The door of an undercounter freezer hangs on one side and can sag on the other. A support under its free side should take up that sag as the door closes.

Sizes in mm, back from the door's front face and up or down from the cabinet's underside:
- The cabinet starts at 50. Its underside has two M5 threads, at 68 and 92, behind 5.5 holes.
- The door carries a stainless wear strip from 3 to 35, its lower face 4.4 up. Contact should be at 10.
- The contact's height must be adjustable, since doors hang slightly differently.
- The floor is 20 down. Nothing may stand out in front of the door.
- The door weighs an estimated 7 kg, centred 286 from the hinge; the support is 430 from it. It carries at most 7 × 9.8 × 286 / 430 = 46 N.
- The floor may be wet after thawing.
- 2,000 a year, from a sheet-metal shop.

A flat steel tongue under the cabinet is enough: 108 long, 28 wide and 4.76 thick. Its front end is level with the door's face, and 15 mm stay free to the floor.

The M4 hole at 10 from the front takes a set screw, whose tip is the actual support; turning it sets the height. The plate gives that thread 4.76 mm, more than its diameter, so no nut has to be welded on. Two 5.5 holes at 68 and 92 match the cabinet's threads.

Under load the tongue bends most at the front fixing hole, where 22.5 mm of width is left. The lever is 58, so the stress is 46 × 58 / (22.5 × 4.76² / 6) = 31 MPa, and plain S235 will do.

It is laser cut, then drilled and tapped, which needs no tool of its own. Corners of R3 spare the hands of whoever cleans there, and zinc plating protects it from meltwater.

CAD program (CadQuery, mm):

```python
"""Door rest. y runs back from the door's front face; z = 0 is the tongue's lower face, 4.76 below the cabinet's underside."""

import cadquery as cq

HINGE_T = 4.76
NUT_PITCH = 24
HINGE_W = 28
HINGE_L = 108
REST_Y = 10
REST_NUT_Y = 80
CLEAR = {3: 3.4, 4: 4.5, 5: 5.5, 6: 6.6, 8: 9}

NUT_HOLES = (-NUT_PITCH / 2, NUT_PITCH / 2)

rest = (
    cq.Workplane("XY")
    .box(HINGE_W, HINGE_L, HINGE_T, centered=(True, False, False))
    .edges("|Z")
    .fillet(3)
    .faces(">Z")
    .workplane(origin=(0, 0, 0))
    .pushPoints([(0, REST_Y)])
    .hole(4)
    .faces(">Z")
    .workplane(origin=(0, 0, 0))
    .pushPoints([(0, REST_NUT_Y + y) for y in NUT_HOLES])
    .hole(CLEAR[5])
)

result = rest
```
